One side wall of a disposal robot's turret carries the arm's shoulder joint. Datum: shoulder axis; x forward, y up, z from the turret's middle toward the arm.
- Reducer, fitted from the arm's side: flange 147 × 11 seated at z = 44, body 115, twelve M5 screws on 132. They end in a motor housing that lies against z = 32.
- Turret base: side face at z = 56, y −149 to −135. M6 threads at x = −96, −70, 69 and 6 mm dowels at −83, 55, all at y = −141.5.
- Sheet hoods wrap the edge through (−125, −149), (85, −149), (104, −60), (75, 80), (−47, 80), (−125, −1), out to z = 62. M3 screws at (−125, −104), (−125, −24), (94, −105), (94, −11), z = 58.
- Torque 280 N m, peak 372.
- Rain and hosing.
- 60 a year.

The joint's torque has to get from a ring of screws down to a narrow base. I mill the wall from 6061-T6 plate on both sides; 60 a year don't repay a casting pattern. Powder coating protects it, with the reducer's bore and seat, the faces against the motor housing and the base, the dowel holes and the threads masked: the dowels have only 0.02 mm of play, less than the coat is thick.

The seat is a 12 mm thick ring, from z = 32 to 44, at the bottom of a 149 mm recess. So the reducer's flange sits inside the wall. A 157 mm boss leaves 4 mm of metal round the recess.

At the base the wall is 6 mm thick. If the two dowels alone take the peak, each bears 372 / 0.138 = 2.7 kN, or 75 MPa on 6 × 6 mm, which the alloy stands.

Elsewhere the plate is 8 mm, enough for M3 threads in its edge. A pocket below and behind the boss leaves a 2.5 mm skin. Below the boss the wall is 220 mm wide, so even as bare skin it sees only 372,000 / (2.5 × 220² / 6) = 18 MPa from the peak.

The pocket's lower front corner lies at (83, −112) because of the M3 hole at (94, −105), which is drilled 7.25 mm deep. With the corner at (88, −112) the pocket would begin 5.5 mm behind the edge, so the hole would break through and water could follow the thread inside. At (83, −112) it leaves 2 mm of metal behind the hole.

CAD program (CadQuery, mm):

```python
"""Shoulder wall."""

import math
import cadquery as cq

THIN = 1.52
BEND_R = 4
LEAD_IN = 0.5
PITCH = {3: 0.5}
CORE = {3: 2.5}
CLEAR = {5: 5.5, 6: 6.6}
DOWEL = 6
J32_FLANGE, J32_PCD, J32_BODY, J32_SEAT = 147, 132, 115, 12
TURRET_LOW, BASE_T, BASE_X, BASE_SCREWS_X, BASE_DOWELS_X = -149, 14, (-108, 81), (-96, -70, 69), (-83, 55)
HOOD_R, HOOD_RIDGE, HOOD_SLOPE, HOOD_BACK, HOOD_LAP = 16, (-47, 79.5), 46, -125, 12
HOOD_KNEE, HOOD_PEAK = (
    (x, HOOD_RIDGE[1] + (x - HOOD_RIDGE[0]) * math.tan(math.radians(HOOD_SLOPE)))
    for x in (HOOD_BACK, HOOD_RIDGE[0] + THIN / math.tan(math.radians(HOOD_SLOPE)))
)
HOOD_REAR = [(BASE_X[0] + HOOD_LAP, TURRET_LOW), (HOOD_BACK, TURRET_LOW), HOOD_KNEE, HOOD_PEAK, (HOOD_PEAK[0] + HOOD_LAP + 2, HOOD_PEAK[1])]  # it laps under the base, and over the front hood
HOOD_FRONT = [(73.5, TURRET_LOW), (85, TURRET_LOW), (104, -60), (75, HOOD_RIDGE[1]), (HOOD_RIDGE[0] + 3.5, HOOD_RIDGE[1])]  # it laps under the base
REAR_SCREWS, FRONT_SCREWS = [(1, 45), (1, 125), (2, 80)], [(1, 45), (2, 50), (3, 98)]  # face, and distance along it
NEAR_OUT, NEAR_IN, SHOULDER_SEAT = 62, 56, 44


def along(path, spots, z):
    """Places on the right-hand side of a path: (face, distance along it)."""
    places = []
    for k, distance in spots:
        start = cq.Vector(*path[k], z)
        way = (cq.Vector(*path[k + 1], z) - start).normalized()
        out = cq.Vector(way.y, -way.x, 0)
        places.append(cq.Plane(origin=start + way * distance, xDir=(0, 0, 1), normal=out))
    return places


def tapped(plane, m, depth):
    """A blind thread, drilled two and a half pitches deeper."""
    thread = cq.Workplane(plane).circle(m / 2).extrude(-depth)
    drill = cq.Workplane(plane).circle(CORE[m] / 2).extrude(-(depth + 2.5 * PITCH[m]))
    return thread.union(drill)


BASE_SCREW_Y = TURRET_LOW + BASE_T / 2 + 0.5
TURRET_CORNERS = [
    (HOOD_REAR[1], HOOD_R),
    (HOOD_FRONT[1], BEND_R + 0.2),
    (HOOD_FRONT[2], HOOD_R),
    (HOOD_FRONT[3], BEND_R + 0.2),
    (HOOD_RIDGE, 2),
    (HOOD_KNEE, HOOD_R),
]

REAR_PATH, FRONT_PATH = HOOD_REAR[::-1], HOOD_FRONT  # both with the metal on their right
REAR_SPOTS = [(len(HOOD_REAR) - 2 - k, math.dist(HOOD_REAR[k], HOOD_REAR[k + 1]) - s) for k, s in REAR_SCREWS]
HOOD_SEAM = NEAR_OUT - 4

inner = SHOULDER_SEAT - J32_SEAT

wall = (
    cq.Workplane("XY", origin=(0, 0, NEAR_IN - 2))
    .polyline([point for point, _ in TURRET_CORNERS])
    .close()
    .extrude(NEAR_OUT - NEAR_IN + 2)
)
for (x, y), radius in TURRET_CORNERS:
    corner = cq.selectors.NearestToPointSelector((x, y, (NEAR_IN - 2 + NEAR_OUT) / 2))
    wall = wall.edges(corner).fillet(radius)

# the base lies against this step
step = cq.Workplane("XY").box(250, BASE_T + 1, 2, centered=False).translate((-140, TURRET_LOW, NEAR_IN - 2))
wall = wall.cut(step)

# it stays clear of the hoods' screw holes
pocket = (
    cq.Workplane("XY", origin=(0, 0, NEAR_IN - 2))
    .polyline([
        (-113, -96), (-62, -118), (62, -118), (83, -112), (94, -64), (74, -50),
        (40, -86), (-40, -86), (-86, -34), (-90, 12), (-113, -10),
    ])
    .close()
    .extrude(NEAR_OUT - 2.5 - (NEAR_IN - 2))
    .edges("|Z")
    .fillet(7)
)
wall = wall.cut(pocket)

wall = wall.union(
    cq.Workplane("XY", origin=(0, 0, inner)).circle((J32_FLANGE + 10) / 2).extrude(NEAR_IN - inner)
)

flange_r, body_r = (J32_FLANGE + 2) / 2, J32_BODY / 2
bore = (
    cq.Workplane("XZ")
    .polyline([
        (0, NEAR_OUT),
        (flange_r + LEAD_IN, NEAR_OUT),
        (flange_r, NEAR_OUT - LEAD_IN),
        (flange_r, SHOULDER_SEAT),
        (body_r + LEAD_IN, SHOULDER_SEAT),
        (body_r, SHOULDER_SEAT - LEAD_IN),
        (body_r, inner),
        (0, inner),
    ])
    .close()
    .revolve(360, (0, 0), (0, 1))
)
wall = wall.cut(bore)

wall = wall.cut(
    cq.Workplane("XY", origin=(0, 0, inner))
    .polarArray(J32_PCD / 2, 0, 360, 12)
    .circle(CLEAR[5] / 2)
    .extrude(J32_SEAT)
)

for spots, diameter in ((BASE_SCREWS_X, CLEAR[6]), (BASE_DOWELS_X, DOWEL + 0.02)):
    wall = wall.cut(
        cq.Workplane("XY", origin=(0, 0, NEAR_IN))
        .pushPoints([(x, BASE_SCREW_Y) for x in spots])
        .circle(diameter / 2)
        .extrude(NEAR_OUT - NEAR_IN)
    )

for place in along(REAR_PATH, REAR_SPOTS, HOOD_SEAM) + along(FRONT_PATH, FRONT_SCREWS, HOOD_SEAM):
    if math.hypot(place.origin.x, place.origin.y) > 90:
        wall = wall.cut(tapped(place, 3, 6))

result = wall
```
